The grip and head of an air blow gun, 50,000 a year, must carry 10 bar from inlet to outlet at -10 to 60 °C and hang on an 8 mm hook. From the inlet's centre, x back and z up, it holds an inlet bush on z (17 mm across, 16 long); an outlet bush (14 mm across, 20 deep) on an axis leaving z = 98 at 52° forward, sunk from 63.5 mm along; and, along z = 105, a valve sleeve (M12 x 1.25 from x = -28.8, 9.9 mm sealing bore at x = -11 to -7.5) whose spring bears at x = 5.6. A 15.4 mm wide lever swings 19° on a 5 mm pin at x = -56, z = 117.3; it rests on a heel 4.8 mm above the pin, square to the outlet axis, and a 250 N grip puts 560 N on the pin and 800 N on an inner stop at x = -31, z = 92 to 97.

The passages, pivot and stops go into one PA6-GF30 moulding, formed over both brass bushes so that neither has to be sealed in later. The mould parts down the middle. A front slide forms the lever's slot and the valve bore, one from below forms the grip's bore, and a loose pin cores the barrel.

The grip's bore narrows from 9.8 to 8.1 mm so that its core pulls out. A 21.6 mm collar leaves 2.3 mm of nylon round the inlet bush, and a 19 mm boss leaves 2.5 mm round the outlet bush.

Two cheeks, about 2 mm thick at the pin, share its 560 N: 280 / (5 × 2) = 28 MPa in bearing. A gusset under the valve takes the squeezed lever, and a lug under the barrel takes it at rest. Fifteen chevron ribs give the hand its hold, with grooves between them in place of a thick lump. The hook passes through a 6 mm wide loop on the head. The valve thread is tapped and the pin hole reamed after moulding.

The model, in FreeCAD:

```python
"""Body."""

import FreeCAD as App
import Part
from FreeCAD import Vector
from math import cos, radians, sin, tan

LEAN = 18
BARREL_ANGLE, BARREL_Z = 52, 98  # the barrel's axis crosses the grip's at this height
VALVE_Z = 105
BARREL = App.Placement(Vector(0, 0, BARREL_Z), App.Rotation(Vector(0, 1, 0), -BARREL_ANGLE))
VALVE = App.Placement(Vector(0, 0, VALVE_Z), App.Rotation(Vector(0, 1, 0), 90))
WIDTH, MUZZLE, EDGE_R = 20, 63.5, 0.8
CHEEK_DEPTH, CHEEK_END, CHEEK_R, PIVOT_AT = 26.5, 28.5, 4, (56, -19.2)
SADDLE_TOP, SADDLE_R, SADDLE_END, SADDLE_RAMP = 6, 10.6, 38.5, 25
PANEL_AT, PANEL, PANEL_CORNER, PANEL_DEPTH = (30, -11.2), (32, 20.5), 5, 0.5
HUMP_Z, HUMP_ANGLE, HUMP_D, HUMP_FROM, HUMP_TO, HUMP_R, HUMP_BLEND = 105.6, 10, 18, -14, 8.6, 5, 5
LOOP_OUT, LOOP_R = [(-42.6, 145.4), (4.5, 128.2), (7.2, 111)], 4
LOOP_IN, LOOP_WIDTH = [(-30, 129), (-29, 135.7), (0.4, 125.3), (3, 110)], 6
GRIP_FRONT = [(-16.5, 0), (-15.2, 6.5), (-14.8, 14), (-16.7, 24), (-18.7, 35), (-19.3, 46),
              (-18.6, 56.5), (-17.4, 67), (-18.1, 74.5), (-22, 82.5), (-28.3, 89.4)]
GRIP_R, GRIP_TOP, FLAT_END, FOOT_H, FOOT_LIP = 8, 102, -12.5, 2.2, 0.3
COLLAR_D, COLLAR_TOP, SPINE_WIDTH, SPINE_SINK = 21.6, 16, 3, 2.3
FOOT_POCKET_X, FOOT_POCKET = -11, (5, 14.6, 3.8)
RIB_Z, RIB_PITCH, RIB_THICK, RIB_EDGE, RIB_TOE, RIB_FRONT_ANGLE, RIB_BACK_ANGLE = 8.6, 6.15, 3.4, 1.3, 0.25, 21, 28
RIBS = [  # x of the chevron's front end, point and back; half its width
    (-13, 2, 14, 11.7), (-14, 2, 13.6, 11.7), (-13.8, 2, 13.7, 11.7), (-14.4, 2, 14.2, 11.7), (-15.8, 2, 14.5, 11.7),
    (-17, 2, 14.7, 11.7), (-17.8, 2, 14.7, 11.7), (-18.2, 2, 14.7, 11.7), (-18.2, 2, 14.4, 11.7), (-17.6, 1.8, 13.9, 11.6),
    (-16.8, 1.6, 13.2, 11.5), (-16.4, 1.2, 12.4, 11.3), (-16.6, 0.6, 11.5, 11.1), (-18, 0, 10.3, 10.8), (-18, -1, 9.2, 10.5)]
DRAFT, RIB_DRAFT, EDGE_DRAFT = 0.6, 3, (2, 0.7)  # slides, ribs, and edges in x and z
SLOT_WIDTH, SLOT_FRONT = 16.2, -70
CHANNEL_Z, CROSS_RIB_AT, CROSS_RIB = 6.2, (-18, 33.7), 1.5
CHANNEL_FLOOR, CHANNEL_TOP, ROOF, POCKET_FLOOR, POCKET_Z = -6, 99, 7, -13.5, 108
VALVE_BOSS_D, BARREL_D, BOSS_D, BOSS_START = 17, 10.8, 19, 49
HEEL, HEEL_FROM, HEEL_TO, HEEL_WIDTH = 4.8, 60, 63, 9  # rest stop
GUSSET_WIDTH, GUSSET_FACE, GUSSET_FOOT = 3.6, 4.5, 88  # under the valve; the squeezed lever stops on it
AIR_BORE, AIR_TOP_BORE, PORT_D, PORT_END = 9.8, 8.1, 3.7, 17
VALVE_MOUTH, VALVE_THREAD, VALVE_PITCH, VALVE_TAPPED, VALVE_CORE = -28.8, 12, 1.25, -16, (11, 10.8)
LEAD_IN, NOSE_BORE, CHAMBER_END, SPRING_POCKET, SPRING_FLOOR = (-12.2, -11), 9.9, -7.5, 9.6, 5.6
LEVER_SWING = 19
LEVER_RIB = [(24.5, -21), (24.5, -72), (18.5, -96)]  # the rib in the lever's back, measured from the pin; its top corner meets the gusset
PIN_HOLE = 5
G_CORE = 11.8
INSERT_D = 17
INSERT_NECK = 15.6
INSERT_LENGTH = 16
INSERT_BANDS = [(2, 5.5), (8.5, 12)]
INSERT_LIP = 2  # nylon wraps the insert's inner end: shrunk, it seals on the outside, and swollen, on the inside
SPIGOT_D, SPIGOT_NECK, SPIGOT_SUNK, SPIGOT_BANDS = 14, 12, 20, [(-11, -8), (-5, -2)]
SPIGOT_STEP, SPIGOT_END_D = -15, 7.8  # the slim end keeps the nylon thin behind the boss
SPIGOT_BORE = 5.5
BREAK = 0.2


def slope(degrees):
    return tan(radians(degrees))


def on_barrel(along, above):
    """The body's (x, z) of a place given along the barrel and above its axis."""
    place = BARREL.multVec(Vector(above, 0, along))
    return place.x, place.z


PIVOT = on_barrel(*PIVOT_AT)


def on_squeezed_lever(x, z):
    """The body's (x, z) of a place on the lever at the end of its swing."""
    lever = App.Placement(Vector(PIVOT[0], 0, PIVOT[1]), App.Rotation(Vector(0, 1, 0), LEAN - LEVER_SWING))
    place = lever.multVec(Vector(x, 0, z))
    return place.x, place.z


def placed(part, place):
    part.Placement = place
    return part


def rounded(corners, radii):
    """A closed wire through these corners; radii maps the index of a corner to its radius."""
    turns = []
    for k, corner in enumerate(corners):
        if k not in radii:
            turns.append([corner])
            continue
        a = (corners[k - 1] - corner).normalize()
        b = (corners[(k + 1) % len(corners)] - corner).normalize()
        half_angle = a.getAngle(b) / 2
        reach = radii[k] / tan(half_angle)
        middle = corner + (a + b).normalize() * (radii[k] / sin(half_angle) - radii[k])
        turns.append([corner + a * reach, middle, corner + b * reach])
    edges = []
    for k, turn in enumerate(turns):
        edges.append(Part.LineSegment(turns[k - 1][-1], turn[0]).toShape())
        if len(turn) == 3:
            edges.append(Part.Arc(*turn).toShape())
    return Part.Wire(edges)


def side(corners, radii={}):
    """A face in the xz plane."""
    return Part.Face(rounded([Vector(x, 0, z) for x, z in corners], radii))


def slab(outline, width):
    """An (x, z) outline as a slab about y = 0."""
    return side(outline).translated(Vector(0, -width / 2, 0)).extrude(Vector(0, width, 0))


def turned(outline, radii={}):
    """A solid of revolution about z, from (diameter, z) corners."""
    return side([(d / 2, z) for d, z in outline], radii).revolve(Vector(0, 0, 0), Vector(0, 0, 1), 360)


def blade(outline, width, start):
    """An (x, z) outline as a slab about y = 0, of this width at x = start and drafted from there along x."""
    end = max((x for x, _ in outline), key=lambda x: abs(x - start))
    narrow = width / 2 - abs(end - start) * slope(DRAFT)
    plan = Part.Face(rounded([Vector(start, -width / 2, 0), Vector(end, -narrow, 0),
                              Vector(end, narrow, 0), Vector(start, width / 2, 0)], {}))
    return plan.extrude(Vector(0, 0, 2 * BARREL_Z)).common(slab(outline, 2 * width))


def middle_of(edge):
    return edge.valueAt((edge.FirstParameter + edge.LastParameter) / 2)


def new_edges(whole, *parts):
    """Picks the edges in which these parts meet: those that lie on none of the parts' own."""
    old = Part.Compound([edge for part in parts for edge in part.Edges if not edge.Degenerated])
    return [edge for edge in whole.Edges
            if not edge.Degenerated and Part.Vertex(middle_of(edge)).distToShape(old)[0] > 0.001]


def grip_plan(centre, half, back):
    """Flat cheeks that run back into a round."""
    flat = WIDTH / 2
    corners = [(centre, -half), (FLAT_END, -flat), (SLOT_FRONT, -flat), (SLOT_FRONT, flat), (FLAT_END, flat), (centre, half)]
    cheeks = Part.makePolygon([Vector(x, y, 0) for x, y in corners])
    rear = Part.Arc(Vector(centre, half, 0), Vector(back, 0, 0), Vector(centre, -half, 0))
    return Part.Face(Part.Wire([*cheeks.Edges, rear.toShape()]))


def drafted(outline):
    """An (x, z) outline drawn out to both sides, its edges leaning back from the middle."""
    lean = Vector(slope(EDGE_DRAFT[0]), 1, slope(EDGE_DRAFT[1]))
    half = outline.extrude(lean * WIDTH)
    return half.fuse(half.mirror(Vector(0, 0, 0), Vector(0, 1, 0)))


def body_front():
    """All that lies above the foot and behind the front edges of grip and cheeks."""
    top = on_barrel(MUZZLE, WIDTH)
    bulge = CHEEK_R * (1 - cos(radians(45)))
    front = [Vector(x, 0, z) for x, z in [*GRIP_FRONT, on_barrel(CHEEK_END, -CHEEK_DEPTH)]]
    corner = [Vector(x, 0, z) for x, z in [
        on_barrel(MUZZLE - CHEEK_R, -CHEEK_DEPTH),
        on_barrel(MUZZLE - bulge, -CHEEK_DEPTH + bulge),
        on_barrel(MUZZLE, -CHEEK_DEPTH + CHEEK_R)]]
    spline = Part.BSplineCurve()
    spline.interpolate(front)
    rest = Part.makePolygon([corner[-1], Vector(top[0], 0, top[1]), Vector(WIDTH, 0, top[1]), Vector(WIDTH, 0, 0), front[0]])
    return Part.Face(Part.Wire([
        spline.toShape(),
        Part.LineSegment(front[-1], corner[0]).toShape(),
        Part.Arc(*corner).toShape(),
        *rest.Edges,
    ]))


def rib_section(half, x, z):
    """The corners of a rib's section across the grip; the first four are those of its one half."""
    root = RIB_THICK / 2 + half * slope(RIB_DRAFT)
    corners = [(0, root), (-half, RIB_THICK / 2), (-half, -RIB_THICK / 2),
               (0, -root), (half, -RIB_THICK / 2), (half, RIB_THICK / 2)]
    return [Vector(x, y, z + up) for y, up in corners]


def rib(z, front, point, back, half):
    """One chevron: legs that run down to a low toe on the cheeks, and a half ring that slopes down round the back."""
    stretch = (back - point) / half
    shear = App.Matrix(stretch, 0, 0, point,
                       0, 1, 0, 0,
                       -stretch * slope(RIB_BACK_ANGLE), 0, 1, z,
                       0, 0, 0, 1)
    half_section = Part.Face(rounded(rib_section(half, 0, 0)[:4], {1: RIB_EDGE, 2: RIB_EDGE}))
    ring = half_section.revolve(Vector(0, 0, 0), Vector(0, 0, 1), 180)
    sections = [
        rib_section(half, point, z),
        rib_section(WIDTH / 2 + RIB_TOE, front, z - (point - front) * slope(RIB_FRONT_ANGLE)),
    ]
    legs = Part.makeLoft([rounded(section, dict.fromkeys((1, 2, 4, 5), RIB_EDGE)) for section in sections], True, True)
    return legs.fuse(ring.transformGeometry(shear))


def collar():
    return turned([(0, 0), (COLLAR_D, 0), (COLLAR_D, COLLAR_TOP), (0, COLLAR_TOP + COLLAR_D / 2)])


def inset(corners, by):
    """The corners of a clockwise outline after all its sides have moved in."""
    points = [Vector(x, y, 0) for x, y in corners]
    moved = []
    for k, point in enumerate(points):
        a = (point - points[k - 1]).normalize()
        b = (points[(k + 1) % len(points)] - point).normalize()
        place = point + (a + b).cross(Vector(0, 0, 1)) * (by / (1 + a.dot(b)))
        moved.append((place.x, place.y))
    return moved


def strap(by, y):
    """The hanging loop's outline, moved in by this much."""
    corners = inset([*LOOP_OUT, *LOOP_IN[::-1], on_barrel(MUZZLE - 1, SADDLE_TOP)], by)
    return rounded([Vector(x, y, z) for x, z in corners], {1: LOOP_R - by, 4: LOOP_R / 3 + by})


def hanging_loop():
    depth = LOOP_WIDTH / 2
    half = Part.makeLoft([strap(0, 0), strap(depth * slope(2 * DRAFT), -depth)], True, True)
    cheek = min(half.Faces, key=lambda face: face.CenterOfMass.y)
    half = half.makeFillet(EDGE_R, cheek.Edges)
    return half.fuse(half.mirror(Vector(0, 0, 0), Vector(0, 1, 0)))


def barrel():
    """Flat cheeks with a half-round top, which drops to a saddle under the loop."""
    flat = WIDTH / 2
    top = Part.Arc(Vector(0, -flat, 0), Vector(flat, 0, 0), Vector(0, flat, 0))
    cheeks = Part.makePolygon([Vector(0, flat, 0), Vector(-2 * WIDTH, flat, 0), Vector(-2 * WIDTH, -flat, 0), Vector(0, -flat, 0)])
    head = Part.Face(Part.Wire([top.toShape(), *cheeks.Edges])).extrude(Vector(0, 0, MUZZLE + 1))
    corners = [(-SADDLE_R, -1), (-WIDTH, -1), (-WIDTH, SADDLE_END + (WIDTH - SADDLE_R) / slope(SADDLE_RAMP)), (-SADDLE_R, SADDLE_END)]
    saddle = Part.Face(rounded([Vector(0, y, z) for y, z in corners], {})).revolve(Vector(0, 0, 0), Vector(0, 0, 1), 180)
    return placed(head.cut(saddle.translated(Vector(SADDLE_TOP - SADDLE_R, 0, 0))), BARREL)


def hump():
    """The end of the spring chamber."""
    dome = turned([(0, HUMP_FROM), (HUMP_D, HUMP_FROM), (HUMP_D, HUMP_TO - HUMP_D / 2 * slope(RIB_DRAFT)), (0, HUMP_TO)],
                  {2: HUMP_R})
    return placed(dome, App.Placement(Vector(0, 0, HUMP_Z), App.Rotation(Vector(0, 1, 0), 90 - HUMP_ANGLE)))


def body_outside():
    spine = [(back - SPINE_SINK, RIB_Z + k * RIB_PITCH - (back - point) * slope(RIB_BACK_ANGLE)) for k, (_, point, back, _) in enumerate(RIBS)]
    _, point, back, half = RIBS[0]
    body = (
        Part.makeBox(3 * WIDTH, WIDTH, 2 * GRIP_TOP, Vector(-1.5 * WIDTH, -WIDTH / 2, -GRIP_TOP))
        .fuse(barrel())
        .common(grip_plan(0, GRIP_R, GRIP_R).extrude(Vector(0, 0, 2 * BARREL_Z)))
    )
    foot = grip_plan(point, half + FOOT_LIP, back + FOOT_LIP).extrude(Vector(0, 0, FOOT_H))
    body = body.fuse(foot).removeSplitter().fuse(collar())
    dome = hump()
    domed = body.fuse(dome)
    body = domed.makeFillet(HUMP_BLEND, new_edges(domed, body, dome))
    front = drafted(body_front())
    trimmed = body.common(front)
    rims = [rim for rim in new_edges(trimmed, body, front)
            if middle_of(rim).z > FOOT_H and abs(middle_of(rim).y) > WIDTH / 4]
    body = trimmed.makeFillet(EDGE_R, rims)
    body = body.fuse(hanging_loop())
    body = body.fuse(slab([(0, spine[0][1]), *spine, (0, spine[-1][1])], SPINE_WIDTH))
    x, z = PANEL[0] / 2, PANEL[1] / 2
    panel = [(x, z - PANEL_CORNER), (x - PANEL_CORNER, z), (PANEL_CORNER - x, z), (-x, z - PANEL_CORNER),
             (-x, PANEL_CORNER - z), (PANEL_CORNER - x, -z), (x - PANEL_CORNER, -z), (x, PANEL_CORNER - z)]
    recess = (  # recess for the label
        side([on_barrel(PANEL_AT[0] + along, PANEL_AT[1] + above) for along, above in panel])
        .translated(Vector(0, -WIDTH / 2, 0))
        .extrude(Vector(0, PANEL_DEPTH, 0))
    )
    body = body.cut(recess).cut(recess.mirror(Vector(0, 0, 0), Vector(0, 1, 0)))
    ribs = [rib(RIB_Z + k * RIB_PITCH, *row) for k, row in enumerate(RIBS)]
    return body.multiFuse(ribs)


def channel():
    """The room for the lever, open toward the front; it runs on beside the barrel to keep the walls even."""
    def level(place, to):
        return to, place[1] + (to - place[0]) * slope(DRAFT)

    def hanging(place, to):
        return to, place[1] - (to - place[0]) * slope(DRAFT)

    x, z = CROSS_RIB_AT
    rib_under, rib_over = (x, z - CROSS_RIB / 2), (x, z + CROSS_RIB / 2)
    roof_end, roof_front, lug = on_barrel(BOSS_START, -ROOF), on_barrel(MUZZLE + 1, -ROOF), on_barrel(HEEL_FROM, PIVOT_AT[1] + HEEL)
    pocket_top = on_barrel(BOSS_START - ROOF * slope(BARREL_ANGLE + 2 * DRAFT), 0)
    outline = [level((x, CHANNEL_Z), SLOT_FRONT), level((x, CHANNEL_Z), CHANNEL_FLOOR),
               hanging(rib_under, CHANNEL_FLOOR), rib_under, rib_over, level(rib_over, CHANNEL_FLOOR),
               hanging((VALVE_MOUTH, CHANNEL_TOP), CHANNEL_FLOOR), (VALVE_MOUTH, CHANNEL_TOP), (VALVE_MOUTH, POCKET_Z),
               level((VALVE_MOUTH, POCKET_Z), POCKET_FLOOR), (POCKET_FLOOR, BARREL_Z - POCKET_FLOOR / slope(BARREL_ANGLE)),
               pocket_top, roof_end, roof_front, hanging(roof_front, SLOT_FRONT)]
    stop = [lug, on_barrel(HEEL_TO, PIVOT_AT[1] + HEEL), on_barrel(HEEL_TO, 0), hanging(lug, VALVE_MOUTH)]
    knee_x, knee_z = LEVER_RIB[0]
    knee = on_squeezed_lever(knee_x, knee_z)
    gusset = [knee, on_squeezed_lever(knee_x, knee_z - GUSSET_FACE), (0, GUSSET_FOOT), level(knee, 0)]
    barrel_wall = turned([(0, 0), (BARREL_D + 3 * BOSS_START * slope(DRAFT), 0), (BARREL_D, BOSS_START),
                          (BOSS_D, BOSS_START), (BOSS_D, MUZZLE - BREAK), (0, MUZZLE - BREAK)])
    boss_at = BARREL.multVec(Vector(0, 0, BOSS_START))
    boss_back = Part.makeLoft([  # the boss runs out level behind the spigot's bands
        placed(Part.Wire([Part.makeCircle(BOSS_D / 2 + back * slope(2 * DRAFT))]),
               App.Placement(boss_at + Vector(back, 0, 0), BARREL.Rotation))
        for back in (0, WIDTH)
    ], True)
    valve_wall = turned([(0, VALVE_MOUTH), (VALVE_BOSS_D, VALVE_MOUTH),
                         (VALVE_BOSS_D - 2 * VALVE_MOUTH * slope(DRAFT), 0), (0, 0)])
    return (
        blade(outline, SLOT_WIDTH, SLOT_FRONT)
        .cut(blade(gusset, GUSSET_WIDTH, 0))
        .cut(blade(stop, HEEL_WIDTH, VALVE_MOUTH))
        .cut(Part.makeCylinder(GRIP_R, VALVE_Z))
        .cut(collar())
        .cut(placed(barrel_wall, BARREL))
        .cut(boss_back)
        .cut(placed(valve_wall, VALVE))
        .removeSplitter()
    )


def valve_core():
    core = turned([(0, VALVE_MOUTH), (VALVE_THREAD + 2 * BREAK, VALVE_MOUTH), (VALVE_CORE[0], VALVE_MOUTH + VALVE_PITCH / 2), (VALVE_CORE[1], LEAD_IN[0]),
                   (NOSE_BORE, LEAD_IN[1]), (NOSE_BORE, CHAMBER_END), (SPRING_POCKET, SPRING_FLOOR), (0, SPRING_FLOOR)])
    return placed(core, VALVE)


def grip_bore():
    lip = INSERT_LENGTH - INSERT_LIP
    return turned([(0, 0), (G_CORE, 0), (G_CORE, lip), (AIR_BORE, lip), (AIR_TOP_BORE, VALVE_Z), (0, VALVE_Z)])


def foot_pocket():
    """Cores out the foot from below."""
    length, width, depth = FOOT_POCKET

    def outline(by, z):
        x, y = length / 2 - by, width / 2 - by
        corners = [Vector(FOOT_POCKET_X + a, b, z) for a, b in [(-x, -y), (x, -y), (x, y), (-x, y)]]
        return rounded(corners, dict.fromkeys(range(4), EDGE_R - by))

    pocket = Part.makeLoft([outline(0, 0), outline(depth * slope(RIB_DRAFT), depth)], True, True)
    return pocket.cut(turned([(0, 0), (COLLAR_D - 2 * BREAK, 0), (COLLAR_D, depth), (0, depth)]))


def barrel_bore():
    """It meets the valve's bore ahead of the lead-in, where that is wider than the sleeve's ring."""
    bore = turned([(0, PORT_END), (PORT_D, PORT_END), (SPIGOT_BORE - BREAK / 2, MUZZLE - SPIGOT_SUNK), (0, MUZZLE - SPIGOT_SUNK)])
    return placed(bore, BARREL)


def banded(neck, d, start, end, bands):
    # The outside of a moulded-in bush: plain ends, and two bands with a groove between them, whose knurl is drawn plain
    return [(neck, start), *[corner for a, b in bands for corner in ((neck, a), (d, a), (d, b), (neck, b))], (neck, end)]


INSERT_OUTSIDE = banded(INSERT_NECK, INSERT_D, 0, INSERT_LENGTH, INSERT_BANDS)
SPIGOT_OUTSIDE = [(SPIGOT_END_D, -SPIGOT_SUNK), (SPIGOT_END_D, SPIGOT_STEP), *banded(SPIGOT_NECK, SPIGOT_D, SPIGOT_STEP, 0, SPIGOT_BANDS)]
MUZZLE_AT = BARREL * App.Placement(Vector(0, 0, MUZZLE), App.Rotation())


def inlet_blank():
    """The inlet insert before it is tapped."""
    return turned([*INSERT_OUTSIDE, (G_CORE, INSERT_LENGTH), (G_CORE, 0)])


pin_seat = Part.makeCylinder(PIN_HOLE / 2, 2 * WIDTH, Vector(PIVOT[0], -WIDTH, PIVOT[1]), Vector(0, 1, 0))
spigot_room = placed(turned([(0, -SPIGOT_SUNK), *SPIGOT_OUTSIDE, (0, 0)]), MUZZLE_AT)
tapped = placed(turned([(0, VALVE_MOUTH), (VALVE_THREAD, VALVE_MOUTH), (VALVE_THREAD, VALVE_TAPPED), (0, VALVE_TAPPED)]), VALVE)
rooms = [channel(), valve_core(), tapped, grip_bore(), barrel_bore(), foot_pocket(), inlet_blank(), spigot_room, pin_seat]

result = body_outside().cut(rooms)
Part.show(result)
```
